This part screws onto a tool holder, presses a slotted collet into its taper and pulls it out again. Axial positions run rearward from the open collet's 21 mm rim.

- Collet: 30°-a-side nose, 4.8 mm long, ahead of the rim; groove 17.4 mm across, from 0 to 2.8 mm. The collet closes by up to 1 mm.
- Holder: front face at 6.4 mm; M25 x 1.5 right-hand thread, 13.5 mm long, nut side class 4H. Full closing takes 4.4 mm of travel.
- Pass a 13 mm shank.
- Wrench: 30 mm open-end, 80 Nm.
- Loads: 18 kN thrust on the nose; 3 kN pull behind the rim, even when closed.
- The collet clips in and out by hand.
- Nose seat true to thread within 0.01 mm; balance G6.3 at 12,000 rpm.
- At most 21 mm long, 38 mm across, 65 g.
- Chips, external coolant, light oil.
- 20,000 a year.

The pull behind the rim governs the steel. It falls on a lip only 1.3 mm thick, because the groove must also leave play as the collet closes. The nut is therefore turned from 42CrMo4 bar, milled, through-hardened and blackened.

The lip's 20.7 mm bore sits 1 mm off centre. A tilted head passes by shrinking 0.3 mm, yet the lip reaches 1.15 mm behind it when open and 0.65 mm when closed. An R0.5 root carries the pull.

A 30° cone takes the thrust and opens from a 16 mm mouth. It is ground in one holding with the thread to keep them true; the 21.9 mm recess and 25.4 mm relief let the wheels run out. The holder meets the lip after 4.6 mm, just beyond the 4.4 mm needed.

Flats 29.95 mm apart stop short of a 33.7 mm round skirt, which is the holding surface. A scallop in its rear edge balances the off-centre lip.

The model, in FreeCAD:

```python
"""Nut. Z runs rearward from its front face; the rim of the open, seated collet lies at Z = 4.73."""

import math

import FreeCAD as App
import Part
from FreeCAD import Vector

OUTER_D = 33.7
LENGTH = 19
FACE_D = 28
NOSE_ANGLE = 30  # from the front face
REAR_BREAK = 0.3
FLATS = 6
ACROSS_FLATS = 29.95  # ISO 272 size 30, which it stays under after hardening
FLAT_END = 11  # a 45 degree run-out follows
MOUTH_D = 16
MOUTH_LAND = 0.4
MOUTH_BREAK = 0.1
CONE_ANGLE = 30  # from the axis
CONE_END = 4.1
CONE_BLEND = 0.3  # so that no edge bears on the collet's nose
RECESS_D = 21.9  # clears the collet's 21 mm head and the grinding wheel
RECESS_WIDTH = 1.1
RECESS_RADIUS = 0.2  # at its front corner
LIP_D = 20.7  # the tilted collet's head shrinks by 0.3 to click past
LIP_WIDTH = 1.3
LIP_OFFSET = 1  # toward +Y, which leaves a crescent at -Y
LIP_ROOT = 0.5  # radius on the side that pulls the collet
LIP_LEAD_IN = 0.3  # eases the collet's head in
LEAD_IN_OFFSET = 0.8  # which makes the lead-in widest on the crescent
HORN_SPAN = 21.2  # over the 45 degree chamfers on the crescent's horns, which ease the head out
HORN_D = 14  # of each chamfer's cone
HORN_OVERRUN = 0.15  # of that cone, into the recess
THREAD_D = 25
RELIEF_D = 25.4
RELIEF_WIDTH = 2.8  # a 45 degree flank follows
RELIEF_RADIUS = 0.5  # at the corner that carries the thrust
BALANCE_D = 12
BALANCE_BITE = 2.2
BALANCE_DEPTH = 2.3
FLOOR_RADIUS = 0.5  # of the scallop and the lip's bore
NOSE_LENGTH = (OUTER_D - FACE_D) / 2 * math.tan(math.radians(NOSE_ANGLE))
FLAT_DEPTH = (OUTER_D - ACROSS_FLATS) / 2
CONE_D = MOUTH_D + 2 * (CONE_END - MOUTH_LAND) * math.tan(math.radians(CONE_ANGLE))
LIP_FRONT = CONE_END + RECESS_WIDTH
LIP_BACK = LIP_FRONT + LIP_WIDTH
LIP_BORE_END = CONE_END + RECESS_WIDTH / 2
HORN_X = (HORN_SPAN - HORN_D) / 2 + HORN_OVERRUN
HORN_Z = LIP_FRONT - HORN_OVERRUN
RELIEF_END = LIP_BACK + RELIEF_WIDTH
THREAD_START = RELIEF_END + (RELIEF_D - THREAD_D) / 2
BALANCE_Y = BALANCE_BITE - (OUTER_D + BALANCE_D) / 2


def revolved(*corners):
    """Solid turned about Z from a profile of (radius, height) corners."""
    points = [Vector(r, 0, z) for r, z in corners]
    face = Part.Face(Part.makePolygon(points + points[:1]))
    return face.revolve(Vector(0, 0, 0), Vector(0, 0, 1), 360)


def rounded(solid, corner, radius):
    """The turned solid with a radius at one (radius, height) corner."""
    r, z = corner
    edges = [e for e in solid.Edges if isinstance(e.Curve, Part.Circle)
             and abs(e.Curve.Radius - r) < 1e-4 and abs(e.Curve.Center.z - z) < 1e-4]
    return solid.makeFillet(radius, edges)


def pocket(diameter, depth):
    """What is cut away for a round pocket with a radius at its floor."""
    room = Part.makeCylinder(diameter / 2, depth)
    return rounded(room, (diameter / 2, 0), FLOOR_RADIUS)


# What is cut away for one flat and its run-out
inner, reach = ACROSS_FLATS / 2, 2 * FLAT_DEPTH
side = -OUTER_D / 2
flat = Part.Face(Part.makePolygon([
    Vector(side, inner, 0),
    Vector(side, inner + reach, 0),
    Vector(side, inner + reach, FLAT_END + reach),
    Vector(side, inner, FLAT_END),
    Vector(side, inner, 0),
])).extrude(Vector(OUTER_D, 0, 0))

# Round body with its nose chamfer
nut = revolved((0, 0), (FACE_D / 2, 0), (OUTER_D / 2, NOSE_LENGTH), (OUTER_D / 2, LENGTH), (0, LENGTH))

# Mouth, pressure cone and head recess
corners = (CONE_D / 2, CONE_END), (RECESS_D / 2, CONE_END), (RECESS_D / 2, LIP_FRONT)
seat = revolved((0, 0), (MOUTH_D / 2, 0), (MOUTH_D / 2, MOUTH_LAND), *corners, (0, LIP_FRONT))
for corner, radius in zip(corners, (CONE_BLEND, RECESS_RADIUS, LIP_ROOT)):
    seat = rounded(seat, corner, radius)
nut = nut.cut(seat)

# Relief and thread
bore = revolved((0, LIP_BACK), (RELIEF_D / 2, LIP_BACK), (RELIEF_D / 2, RELIEF_END),
                (THREAD_D / 2, THREAD_START), (THREAD_D / 2, LENGTH), (0, LENGTH))
bore = rounded(bore, (RELIEF_D / 2, LIP_BACK), RELIEF_RADIUS)
nut = nut.cut(bore)

# Edge breaks
rear = [e for e in nut.Edges if e.BoundBox.ZMin > LENGTH - 0.01]
nut = nut.makeChamfer(REAR_BREAK, rear)
mouth = [e for e in nut.Edges if e.BoundBox.ZMax < 0.01 and e.BoundBox.XMax < MOUTH_D / 2 + 0.01]
nut = nut.makeChamfer(MOUTH_BREAK, mouth)

# Off-centre bore of the lip, with its lead-in
nut = nut.cut(pocket(LIP_D, LIP_BACK - LIP_BORE_END).translated(Vector(0, LIP_OFFSET, LIP_BORE_END)))
nut = nut.cut(Part.makeCone(LIP_D / 2 - LIP_LEAD_IN, LIP_D / 2 + LIP_LEAD_IN, 2 * LIP_LEAD_IN,
                            Vector(0, LEAD_IN_OFFSET, LIP_BACK - 2 * LIP_LEAD_IN)))

# Chamfers on the front of both horns
for x in (HORN_X, -HORN_X):
    nut = nut.cut(Part.makeCone(HORN_D / 2, HORN_D / 2 - LIP_WIDTH, LIP_WIDTH, Vector(x, 0, HORN_Z)))

# Hexagon
for i in range(FLATS):
    nut = nut.cut(flat.rotated(Vector(0, 0, 0), Vector(0, 0, 1), i * 360 / FLATS))

# Balance scallop
nut = nut.cut(pocket(BALANCE_D, BALANCE_DEPTH).translated(Vector(0, BALANCE_Y, LENGTH - BALANCE_DEPTH)))

result = nut.removeSplitter()
Part.show(result)
```
